The rear end shield of a servo motor locates the rear bearing and carries the encoder. Datum: its joint with the frame, z rearward, y up.

Frame: 80 square with relieved corners; bore 74 H6, free 3 deep. Bearing 6202 (35 × 11): rear face at z = 11.5, front face to stand 0.25 proud. A plate in front clamps it by three M3 screws from the rear, on radius 25 at 90, 210 and 330°. Two 2 mm dowels on radius 20.6, at 30 and 150°, locate both this plate and the encoder. The encoder sits at z = 14 on three M3 screws, radius 25 at 30, 150 and 270°; its 28.8 spigot enters 1.7.

Four M4 tie screws, heads 7 × 4, lie at (±20.7, ±35), below the gasket face at z = 7.5. The cover has M3 screws at (±36, ±17.8) in 5.5 collars reaching z = 6.5.

Loads: 197 N radial, 317 N rearward. Yearly need: 30,000.

So many bosses at different heights, 30,000 times a year, call for a die casting in A380, machined only where it locates, seals or takes a screw or dowel. The outside has 1.5° of draft and the cores 3°.

The 73.99 spigot and the 35.01 bearing seat both open to the front, so they can be turned in one setting and stay concentric. The inner face lies at z = 0.75, which leaves the ring 0.25 proud. Behind the ring a lip with a 29 mm bore is 2.5 thick: 317 / (π × 35 × 2.5) = 1.2 MPa.

A 42 mm boss leaves 3.5 mm round the seat. Six ribs, 2 mm thick, tie it to the rim over a 3 mm web, and the plate's and the encoder's screws run in bosses on these ribs. Three posts, 7.6 mm wide at the foot, rise to z = 14 and are milled level for the encoder.

Counterbores 7.5 × 4.3 sink the tie-screw heads under the gasket. Seats 5.8 × 1 take the cover's collars.

CAD program (CadQuery, mm):

```python
"""Rear bracket; z = 0 is its joint with the frame.

A name that ends in _AT is a distance behind the motor's front mounting face; the joint lies 94.5 behind that face.
"""

import math
import cadquery as cq

SQUARE = 80
TOP_FLAT, SIDE_FLAT = 51, 42
RELIEF_SLOPE, RELIEF_R, BODY_EDGE_R = 30, 4, 1
CAST_DRAFT = 1.5
CORE_DRAFT = 3
LEAD_IN = 0.5
SPIGOT_PLAY = 0.01  # the end shields in the frame, H6/js6 on the sizes as drawn
CLEAR = {2: 2.2, 3: 3.4, 4: 4.5}  # clearance holes by thread
SPIGOT_WALL = 2.4
RIB_T, POCKET_R, POCKET_CORNER_R = 2, 1, 1.5
TIE_X = 20.7
TIE_Y = 35
TIE_M = 4
FRAME_AT, FRAME_L = 12, 82.5
FRAME_REAR_BORE = 74
REAR_SPIGOT_D = FRAME_REAR_BORE - SPIGOT_PLAY
REAR_BEARING, REAR_BEARING_AT = (15, 35, 11, 21.4, 6), 95  # 6202, locked
REAR_BEARING_END = REAR_BEARING_AT + REAR_BEARING[2]
BEARING_PLAY = 0.01
RING_PROUD = 0.25  # the rear outer ring stands 0.08 to 0.3 out of its seat, and the retainer springs down on it with 350 N or more
BRACKET_AT, BRACKET_T = FRAME_AT + FRAME_L, 7.5
BRACKET_FACE = REAR_BEARING_AT + RING_PROUD - BRACKET_AT  # the turned inner face
REAR_SPIGOT_H, WEB_T, REAR_BOSS_D, REAR_LIP_BORE = 2, 3, 42, 29
MOUNT_AT, POST_CIRCLE, POST_D, POST_START, POST_M = 108.5, 50, 7.6, 30, 3
TIE_SINK_D, TIE_SINK = 7.5, 4.3
LOCATOR_R = 20.6
LOCATOR_D = 2
COVER_SCREW_X = 36
COVER_SCREW_Y = 17.8
COVER_M = 3
STOP_SEAT_D = 5.8
STOP_SINK = 1


def tan(degrees):
    return math.tan(math.radians(degrees))


def polar(r, degrees):
    return r * math.cos(math.radians(degrees)), r * math.sin(math.radians(degrees))


def corners(x, y):
    return [(x, y), (-x, y), (-x, -y), (x, -y)]


TIES = corners(TIE_X, TIE_Y)
COVER_SCREWS = corners(COVER_SCREW_X, COVER_SCREW_Y)
POST_ANGLES = [POST_START + 120 * k for k in range(3)]
POSTS = [polar(POST_CIRCLE / 2, angle) for angle in POST_ANGLES]
RETAINER_ANGLES = [angle + 60 for angle in POST_ANGLES]
RETAINER_SCREWS = [polar(POST_CIRCLE / 2, angle) for angle in RETAINER_ANGLES]
LOCATORS = [polar(LOCATOR_R, angle) for angle in POST_ANGLES[:2]]


def turned(points):
    """A round piece from its (radius, z) outline."""
    return cq.Workplane("XZ").polyline(points).close().revolve(360, (0, 0, 0), (0, 1, 0))


def outline_points():
    """Corners (x, y, radius) of the body's section: a square, its corners relieved to clear the bolts that mount the motor."""
    half, top, side = SQUARE / 2, TOP_FLAT / 2, SIDE_FLAT / 2
    quarter = [(half, side, BODY_EDGE_R), (top, side + (half - top) * tan(RELIEF_SLOPE), RELIEF_R), (top, half, BODY_EDGE_R)]
    upper = quarter + [(-x, y, r) for x, y, r in reversed(quarter)]
    return upper + [(-x, -y, r) for x, y, r in upper]


def rounded_polygon(points):
    polygon = cq.Sketch().polygon([p[:2] for p in points + points[:1]])
    for x, y, radius in points:
        polygon.reset().vertices(cq.selectors.NearestToPointSelector((x, y, 0))).fillet(radius)
    return polygon.reset()


def level_edges(part, z):
    return part.edges().filter(lambda e: abs(e.Center().z - z) < 1e-3)


def sector_pockets(inner_d, outer_d, angles):
    """The pockets between a casting's hub, rim and ribs, with a screw boss on each rib."""
    pockets = cq.Sketch().circle(outer_d / 2).circle(inner_d / 2, mode="s")
    for angle in angles:
        pockets.push([polar(outer_d / 2, angle)]).rect(outer_d, RIB_T, angle=angle, mode="s").reset()
        pockets.push([polar(POST_CIRCLE / 4, angle)]).slot(POST_CIRCLE / 2, POST_D, angle=angle, mode="s").reset()
    # The flanks of a boss run smoothly into its round end; all other corners are sharp
    smooth_r = math.hypot(POST_CIRCLE / 2, POST_D / 2)
    return (
        pockets.clean()
        .reset()
        .vertices()
        .filter(lambda v: abs(math.hypot(v.X, v.Y) - smooth_r) > 0.1)
        .fillet(POCKET_CORNER_R)
        .reset()
    )


def post_boss():
    """The bearing boss with the three posts of the encoder."""
    boss = cq.Sketch().circle(REAR_BOSS_D / 2)
    for angle in POST_ANGLES:
        boss.push([polar(POST_CIRCLE / 4, angle)]).rect(POST_CIRCLE / 2, POST_D, angle=angle).reset()
        boss.push([polar(POST_CIRCLE / 2, angle)]).circle(POST_D / 2).reset()
    return (
        boss.clean()
        .reset()
        .vertices()
        .filter(lambda v: math.hypot(v.X, v.Y) < REAR_BOSS_D / 2 + 0.1)
        .fillet(2 * POCKET_R)
        .reset()
    )


spigot_r, rim_r = REAR_SPIGOT_D / 2, FRAME_REAR_BORE / 2 - SPIGOT_WALL
seat_r, face = (REAR_BEARING[1] + BEARING_PLAY) / 2, BRACKET_FACE
seat_floor, mount, floor = REAR_BEARING_END - BRACKET_AT, MOUNT_AT - BRACKET_AT, BRACKET_T - WEB_T
top_plane = cq.Workplane("XY", origin=(0, 0, BRACKET_T))

bracket = (
    top_plane.workplane(invert=True)
    .placeSketch(rounded_polygon(outline_points()))
    .extrude(BRACKET_T, taper=CAST_DRAFT)
)

# Spigot, ribbed pockets, bearing boss and the three posts of the encoder
spigot = [(0, 0), (0, -REAR_SPIGOT_H), (spigot_r - LEAD_IN, -REAR_SPIGOT_H), (spigot_r, LEAD_IN - REAR_SPIGOT_H), (spigot_r, 0)]
room = [(0, -REAR_SPIGOT_H), (rim_r, -REAR_SPIGOT_H), (rim_r - (REAR_SPIGOT_H + face) * tan(CORE_DRAFT), face), (0, face)]
bracket = bracket.union(turned(spigot)).cut(turned(room))

pockets = (
    cq.Workplane("XY", origin=(0, 0, face))
    .placeSketch(sector_pockets(REAR_BOSS_D, 2 * (rim_r - LEAD_IN), POST_ANGLES + RETAINER_ANGLES))
    .extrude(floor - face, taper=CORE_DRAFT)
)
bracket = level_edges(bracket.cut(pockets), floor).fillet(POCKET_R)

boss = (
    cq.Workplane("XY", origin=(0, 0, BRACKET_T))
    .placeSketch(post_boss())
    .extrude(mount - BRACKET_T, taper=CORE_DRAFT)
)
bracket = (
    level_edges(bracket.union(boss), BRACKET_T)
    .filter(lambda e: math.hypot(e.Center().x, e.Center().y) < rim_r)
    .fillet(POCKET_R)
)

seat = [(0, face), (seat_r + LEAD_IN, face), (seat_r, face + LEAD_IN), (seat_r, seat_floor), (REAR_LIP_BORE / 2, seat_floor), (REAR_LIP_BORE / 2, mount), (0, mount)]
bracket = bracket.cut(turned(seat))

bracket = (
    bracket.copyWorkplane(cq.Workplane("XY", origin=(0, 0, BRACKET_T)))
    .pushPoints(TIES)
    .cboreHole(CLEAR[TIE_M], TIE_SINK_D, TIE_SINK, BRACKET_T)
    .pushPoints(COVER_SCREWS)
    .cboreHole(COVER_M, STOP_SEAT_D, STOP_SINK, BRACKET_T)
)
for spots, d in ((POSTS, POST_M), (RETAINER_SCREWS, CLEAR[POST_M]), (LOCATORS, LOCATOR_D)):
    bracket = bracket.cut(cq.Workplane("XY").pushPoints(spots).circle(d / 2).extrude(mount))

result = bracket
```
